Design the right wall of a quadcopter's camera cage. Datum: x right from the centreline, y forward, z up from the ground; pairs are (y, z).
- Inner face at x 11. M3 screws pass through into cross posts at (114, 41.5), (141, 44.5) and (155, 14.5).
- Floor plate: z 10.9 to 13.9, ends at y 151.5. One M3 screw rises at x 13.5, y 147.5.
- Roof plate: z 45.6 to 48.1, ends at y 137.7. M3 screws drop at x 13.5, y 107.5 and 132.5.
- An air scoop outside, its mouth near y 125, is held by an M3 screw at (133.5, 17.3); let air in ahead of it too.
- The camera pivots at (151.7, 27.5) in a soft insert. A second screw, 6.5 mm away, swings from upright to 60° back. The insert needs 3.2 mm round the pivot and round this screw at 0, 30 and 60°, with straight sides between.

A nose landing pushes aft with 50 N. 1,500 a year.

Screws enter this wall through its edges, so it needs thickness there and little elsewhere. I mill it from 7075-T6 and anodise it.

- **Section:** 5 mm rails leave 1 mm of metal each side of the M3 edge threads. The web between them is sunk 1 mm on both faces, to 3 mm.
- **Plates:** the wall steps over the ends of floor and roof with 0.2 to 0.6 mm of play. The screws carry a nose landing: 50 N on one M3 screw's 5 mm² is 10 MPa. The floor's edge is no real stop behind them, because the round below and the drilled corner leave only 0.24 mm of flat to meet it. The inner corners are drilled 2.5 mm, because a cutter would leave a radius there.
- **Camera:** one teardrop window takes the insert, round the pivot and the 60° arc.
- **Air:** four slots, 11 × 2 mm, lie just ahead of the scoop's mouth.
- **Strength:** if the lower rail alone takes the 50 N, 7.5 mm off its middle, the section at the floor screw's hole sees about 20 MPa, far below yield.

The part in FreeCAD (millimetres):

```python
"""Right cheek."""

import math
import FreeCAD as App
import Part
from FreeCAD import Vector

FOOT_H, BOTTOM_T, ARM_T, PLATE_T, STANDOFF_L = 14, 3, 7, 2.5, 22
SHIM_T = 0.1
LOCATOR_T = ARM_T + 2 * SHIM_T
Z_ARM = FOOT_H
Z_FLOOR = Z_ARM - SHIM_T
Z_BOTTOM = Z_FLOOR - BOTTOM_T
Z_CENTRAL = Z_FLOOR + LOCATOR_T
Z_DECK = Z_CENTRAL + PLATE_T
Z_TOP = Z_DECK + STANDOFF_L
Z_ROOF = Z_TOP + PLATE_T
EDGE_BREAK = 0.4
M3_CLEAR = 3.2
CAGE_X = 13.5  # middle of the cheek's rail
CAGE_TOP_SCREWS = (107.5, 132.5)
CAGE_FLOOR_SCREW = 147.5
CHEEK_IN, CHEEK_T, CHEEK_SUNK = STANDOFF_L / 2, 5, 1  # the web lies sunk between the rails on both faces
CROSS_POSTS = {"rear": (114, 41.5), "front": (141, 44.5), "chin": (155, 14.5)}
INLET_SCREW, EDGE_THREAD_L, EDGE_DRILL_L = (133.5, 17.3), 5, 6.2
HORN_Y, TOE_Y = 138.3, 151.7  # the cheek steps over the ends of the top and bottom plates
CHEEK_EDGE = [(103, Z_TOP, 1), (103, 32, 3), (128.5, Z_FLOOR, 2), (TOE_Y, Z_FLOOR, 0), (TOE_Y, Z_BOTTOM, 1), (158, Z_BOTTOM, 3), (164, 23, 3), (164, 27.5, 3),
              (156.3, 41.7, 2), (151, 42.7, 2), (143, Z_ROOF + 0.3, 2), (HORN_Y, Z_ROOF + 0.3, 0.5), (HORN_Y, Z_TOP, 0)]
CORNER_RELIEFS = [(HORN_Y - 0.8, Z_TOP + 0.8), (TOE_Y - 0.8, Z_FLOOR - 0.8)]  # drilled 2.5, so that the plates seat in the milled corners
CHEEK_RELIEF = [(121, 37.5, 3), (121, 26, 3), (128, 21.5, 3), (156, 21.5, 3), (170, 14, 0), (170, 39.5, 0), (143, 39.5, 3), (139, 37.5, 3)]
CHEEK_VENTS, VENT_L, VENT_W = [(130.5, 35), (132.5, 31.3), (134.5, 27.6), (138, 23.9)], 11, 2
CAMERA_AT = (151.7, 27.5)
CAMERA_TILT_MAX = 60
CAMERA_HOLES = 6.5
INSERT_R = 3.2


def sin(degrees):
    return math.sin(math.radians(degrees))


def cos(degrees):
    return math.cos(math.radians(degrees))


def outline(corners, x):
    """A face at x through corners (y, z, radius)."""
    points, bends = [Vector(x, c[0], c[1]) for c in corners], []
    for k, (here, corner) in enumerate(zip(points, corners)):
        back, on = (points[k - 1] - here).normalize(), (points[(k + 1) % len(points)] - here).normalize()
        radius, half = corner[2], back.getAngle(on) / 2
        tangent, bulge = radius / math.tan(half), radius / math.sin(half) - radius
        bends.append([here + back * tangent, here + (back + on).normalize() * bulge, here + on * tangent] if radius else [here])
    edges = []
    for before, bend in zip(bends[-1:] + bends, bends):
        edges.append(Part.LineSegment(before[-1], bend[0]).toShape())
        if len(bend) > 1:
            edges.append(Part.Arc(*bend).toShape())
    return Part.Face(Part.Wire(edges))


def drilled(points, d):
    return [Part.makeCylinder(d / 2, CHEEK_T, Vector(CHEEK_IN, y, z), Vector(1, 0, 0)) for y, z in points]


def across(corners, x0, x1):
    """An outline in y, z, drawn out from x0 to x1."""
    return outline(corners, x0).extrude(Vector(x1 - x0, 0, 0))


CHEEK_OUT = CHEEK_IN + CHEEK_T
WEB_IN, WEB_OUT = CHEEK_IN + CHEEK_SUNK, CHEEK_OUT - CHEEK_SUNK
EDGE_HOLES = [*[(y, Z_TOP, -1) for y in CAGE_TOP_SCREWS], (CAGE_FLOOR_SCREW, Z_FLOOR, 1)]


def teardrop(grow):
    """The outline of the camera insert: it takes in the pivot and the arc of the lock screw."""
    pivot = Vector(0, *CAMERA_AT)
    angles = [90 + k * CAMERA_TILT_MAX / 2 for k in (0, 1, 2)]
    arc = [pivot + Vector(0, CAMERA_HOLES * cos(a), CAMERA_HOLES * sin(a)) for a in angles]
    return Part.Face(Part.makePolygon([pivot, *arc, pivot])).makeOffset2D(INSERT_R + grow)


def vent(y, z):
    """A slot along y, through the cheek."""
    r = VENT_W / 2
    a = VENT_L / 2 - r
    p1, p2 = Vector(CHEEK_IN, y - a, z - r), Vector(CHEEK_IN, y + a, z - r)
    p3, p4 = Vector(CHEEK_IN, y + a, z + r), Vector(CHEEK_IN, y - a, z + r)
    wire = Part.Wire([
        Part.LineSegment(p1, p2).toShape(),
        Part.Arc(p2, Vector(CHEEK_IN, y + a + r, z), p3).toShape(),
        Part.LineSegment(p3, p4).toShape(),
        Part.Arc(p4, Vector(CHEEK_IN, y - a - r, z), p1).toShape(),
    ])
    return Part.Face(wire).extrude(Vector(CHEEK_T, 0, 0))


def cheek_layer(x0, x1):
    """The cheek's outline, chamfered on its outer face."""
    layer = across(CHEEK_EDGE, x0, x1)
    return layer.makeChamfer(EDGE_BREAK, [e for e in layer.Edges if e.CenterOfMass.x > x1 - 0.01])


def make_right_cheek():
    rails = cheek_layer(CHEEK_IN, CHEEK_OUT)
    rails = rails.cut(across(CHEEK_RELIEF, WEB_IN, WEB_OUT))
    for x, way in ((WEB_OUT, 1), (WEB_IN, -1)):
        # flared at 45 degrees
        narrow = outline(CHEEK_RELIEF, x)
        wide = narrow.makeOffset2D(CHEEK_SUNK, join=2).translated(Vector(way * CHEEK_SUNK, 0, 0))
        rails = rails.cut(Part.makeLoft([narrow.Wires[0], wide.Wires[0]], True, True))

    cheek = cheek_layer(WEB_IN, WEB_OUT).fuse(rails).removeSplitter()
    cheek = cheek.cut(teardrop(0).extrude(Vector(CHEEK_OUT, 0, 0)))
    holes = [vent(y, z) for y, z in CHEEK_VENTS]
    holes += drilled(CROSS_POSTS.values(), M3_CLEAR)
    holes += drilled([INLET_SCREW], 3)
    holes += drilled(CORNER_RELIEFS, 2.5)
    for hole in holes:
        cheek = cheek.cut(hole)
    for y, z, way in EDGE_HOLES:  # M3
        at, down = Vector(CAGE_X, y, z), Vector(0, 0, way)
        cheek = cheek.cut(Part.makeCylinder(1.5, EDGE_THREAD_L, at, down))
        cheek = cheek.cut(Part.makeCylinder(1.25, EDGE_DRILL_L, at, down))
    return cheek.removeSplitter()


result = make_right_cheek()
Part.show(result)
```
